Customers bolt their tools to this piece, the last one on our robot's wrist. Its front must follow ISO 9409-1-40-4-M6: 50 mm outside, 25 H7 bore, four M6 on a 40 mm circle and a 6 mm locating pin on the same circle.

Datum: the front face. The reducer's output, 46.96 mm across, lies 10 mm behind it, and can be drilled for M3 screws and a pin on a 37 mm circle. The reducer's fixed collar surrounds the piece with a 51 mm bore, up to 2 mm behind the front face. A 3 mm gauge pin comes in through this collar, 6 mm behind the front face, to set the axis to zero.

Peak loads are 54 Nm bending and 23 Nm twist. Tools are changed often, so threads and bore must last. 300 a year.

The standard fixes the front, so the work lies in fitting a second bolt circle behind it. Both circles are nearly the same size, and the screws have to share the ring.

Eight M3 screws sit between the four M6 holes and the pins, turned by 22.5°. Their counterbores are 6.5 mm wide and leave 1.4 mm of metal to the M6 threads. They are 4 mm deep, so the heads lie 1 mm below the face. At 2.5 kN each and a friction of 0.12, the screws hold 8 × 2.5 × 0.12 × 18.5 = 44 Nm, against 23. Bending adds 4 × 54 / (8 × 0.037) = 730 N to the worst screw, well below its preload. A 4 mm dowel fixes the angle.

It is turned from C45, because threads in aluminium would wear with frequent tool changes. A rim 1.5 mm deep at the back centres it on the output. A reamed 3 mm cross hole takes the gauge pin.

The part in CadQuery (millimetres):

```python
"""Tool flange."""

import cadquery as cq

FLANGE_OUT = 105
LEAD = 0.5  # lead-in chamfers
TIGHT = 0.02  # off the seat of a bearing or a dowel
CLEARANCE = {3: 3.4}
COUNTERBORE = {3: 6.5}

J6_OUTPUT, J6_FACE = 47, 17
WRIST_FACE = 78
FLANGE_T, FLANGE_D, FLANGE_BORE, FLANGE_CIRCLE, DOWEL_D = FLANGE_OUT - WRIST_FACE - J6_FACE, 50, 25, 40, 6
J6_CIRCLE = 37  # eight screws and a dowel hold the flange on the reducer
J6_DOWEL_D = 4
J6_ZERO_D = 3
ADAPTER_BOLT_D = 6

# (radius, z) outline: the outside going up, then the bore going down
profile = [
    (FLANGE_D / 2 - LEAD, -FLANGE_T - 1.5),
    (FLANGE_D / 2, -FLANGE_T - 1.5 + LEAD),
    (FLANGE_D / 2, -LEAD),
    (FLANGE_D / 2 - LEAD, 0),
    (FLANGE_BORE / 2 + LEAD, 0),
    (FLANGE_BORE / 2, -LEAD),
    (FLANGE_BORE / 2, -FLANGE_T),
    (J6_OUTPUT / 2, -FLANGE_T),
    (J6_OUTPUT / 2, -FLANGE_T - 1.2),
    (J6_OUTPUT / 2 + 0.3, -FLANGE_T - 1.5),
]

flange = cq.Workplane("XZ").polyline(profile).close().revolve(360, (0, 0), (0, 1))

# screws to the reducer, tapped holes for the adapter, and the two dowels
flange = (
    flange.copyWorkplane(cq.Workplane("XY"))
    .polarArray(J6_CIRCLE / 2, 22.5, 360, 8)
    .cboreHole(CLEARANCE[3], COUNTERBORE[3], 4)
    .copyWorkplane(cq.Workplane("XY"))
    .polarArray(FLANGE_CIRCLE / 2, 45, 360, 4)
    .hole(ADAPTER_BOLT_D)
    .copyWorkplane(cq.Workplane("XY"))
    .pushPoints([(FLANGE_CIRCLE / 2, 0)])
    .hole(DOWEL_D - TIGHT)
    .copyWorkplane(cq.Workplane("XY"))
    .pushPoints([(-J6_CIRCLE / 2, 0)])
    .hole(J6_DOWEL_D - TIGHT)
)

# radial zero hole, from the bore out through the +y side
j6_zero = cq.Workplane("XZ", origin=(0, 0, -6)).circle(J6_ZERO_D / 2).extrude(-FLANGE_D)

result = flange.cut(j6_zero)
```
